The remote of a toy robot needs a coloured panel round its keys. It lies in a recess 1.8 mm deep with corners at (±43, 26), (±44.7, -19.8) and (±39.4, -26), on a ledge at least 1.4 mm wide. Inside the ledge the recess is open, and the keys' rubber mat lies on its circuit board, 1.6 mm below the recess floor.

Datum: the recess floor at the remote's centre, x across, y away from the user. Twenty rubber keys, corners rounded by 1 mm, rise 3.4 mm above the floor and travel 0.4 mm:

- round (±25.9, 9.3), a key 9 x 8 and four arrows: (±5.8, 7.2), (±10, 10.8), (±8.5, 13.4), also mirrored downward; and (7.3, ±5), (11.8, ±8.8), (15.1, ±6.5), also mirrored sideways
- on the centre line: (±7.2, 11.6), (±8.3, 14.5), (±6.2, 18.2); (0, -0.2), (±7.3, 3.9), (±6.5, 8.3); (±6, -11.8), (±8, -8.6), (±7, -6.7)
- keys 11.6 x 5.4 at (±22.7, -9.4), (0, -17.8), (±15.3, -17.8), (±30.6, -17.8)

A lamp shines at (0, 22.8). Children's thumbs press everywhere. 100,000 a year.

A separate panel gives the keys a coloured ground without masking or paint. ABS moulded in its colour does that, and can be bonded to the ledge.

It is 1.4 mm thick, so it lies 0.4 mm below the recess's rim, where a fingernail finds no edge to lift. The keys still stand 2 mm proud of it, far more than their travel. The outline is 0.12 mm smaller than the recess all round at the floor, and 0.15 mm at the top, which lets it drop in.

Each key has 0.25 mm of room on every side, so that soft rubber doesn't rub and stick. That leaves bars of about 2 mm between the closest keys, enough to fill in the mould. They don't bear a hard thumb alone: between the ledges, 48 mm apart, the panel sags until it lies on the mat, 1.6 mm below. A plain strip held at both ends is then stressed to 12 x 2300 x 1.4 x 1.6 / 48² = 27 MPa, and ABS yields at about 40 MPa. That is for a push in the middle of a strip without windows. The windows raise the stress in the bars, and so does a push nearer a ledge: a quarter of the way across, the same sag would take 32 x 2300 x 1.4 x 1.6 / 48² = 72 MPa. The keys stop after 0.4 mm and take most of a thumb's push, but how much is left for the bars isn't known. So the first mouldings, bonded in place, must be pressed hard with a thumb all over, and no bar may whiten, crack or stay bent. The lamp shows through a 3 mm hole. The panel shrinks on to the mould's 21 cores, and upright walls would drag on them. So the walls of this hole and of the keys' windows widen toward the underside by 1 degree, which is 0.02 mm a side. The keys' room grows to 0.27 mm there, and the closest bars are still about 2 mm wide.

The part in CadQuery (millimetres):

```python
"""Key panel."""

import math
import cadquery as cq


def tan(degrees):
    return math.tan(math.radians(degrees))


def both(points):
    """A whole outline from its half at positive u."""
    return [*points, *((-u, v) for u, v in points[::-1] if u)]


def pairs(*points):
    return [(s * u, v) for u, v in points for s in ((1, -1) if u else (1,))]


def rect(u0, u1, v0, v1):
    return [(u0, v0), (u1, v0), (u1, v1), (u0, v1)]


PANEL = both([(43, 26), (44.7, -19.8), (39.4, -26)])
CLUSTER, LAMP = (25.9, 9.3), (0, 22.8)
ARROW_UP = both([(5.8, 7.2), (10, 10.8), (8.5, 13.4)])
ARROW_SIDE = [(7.3, 5), (11.8, 8.8), (15.1, 6.5), (15.1, -6.5), (11.8, -8.8), (7.3, -5)]
KEYS = [
    [(s * CLUSTER[0] + t * u, CLUSTER[1] + t * v) for u, v in key]
    for s in (1, -1)
    for t, key in ((1, rect(-4.5, 4.5, -4, 4)), (1, ARROW_UP), (-1, ARROW_UP), (1, ARROW_SIDE), (-1, ARROW_SIDE))
]
KEYS += [
    both([(7.2, 11.6), (8.3, 14.5), (6.2, 18.2)]),
    both([(0, -0.2), (7.3, 3.9), (6.5, 8.3)]),
    both([(6, -11.8), (8, -8.6), (7, -6.7)]),
]
KEYS += [
    rect(x - 5.8, x + 5.8, y - 2.7, y + 2.7)
    for x, y in pairs((22.7, -9.4), (0, -17.8), (15.3, -17.8), (30.6, -17.8))
]


def make_key_panel():
    panel = (
        cq.Workplane("XY")
        .polyline(PANEL).close()
        .offset2D(-0.12, "intersection")
        .extrude(1.4, taper=math.degrees(math.atan(0.03 / 1.4)))
    )
    # The openings have their size at the top, and widen by 1 degree toward the underside, where the cores draw out
    below = cq.Workplane("XY", origin=(0, 0, -1))
    widening = 2.4 * tan(1)
    for key in KEYS:
        # In by the corner radius, and out again with round corners
        opening = (
            cq.Workplane("XY", origin=(0, 0, -1))
            .polyline(key).close()
            .offset2D(-1, "intersection")
            .offset2D(1 + 0.25 + widening, "arc")
            .extrude(3, taper=1)
        )
        panel = panel.cut(opening)
    lamp = below.center(*LAMP).circle(3 / 2 + widening).extrude(3, taper=1)
    return panel.cut(lamp)


result = make_key_panel()
```
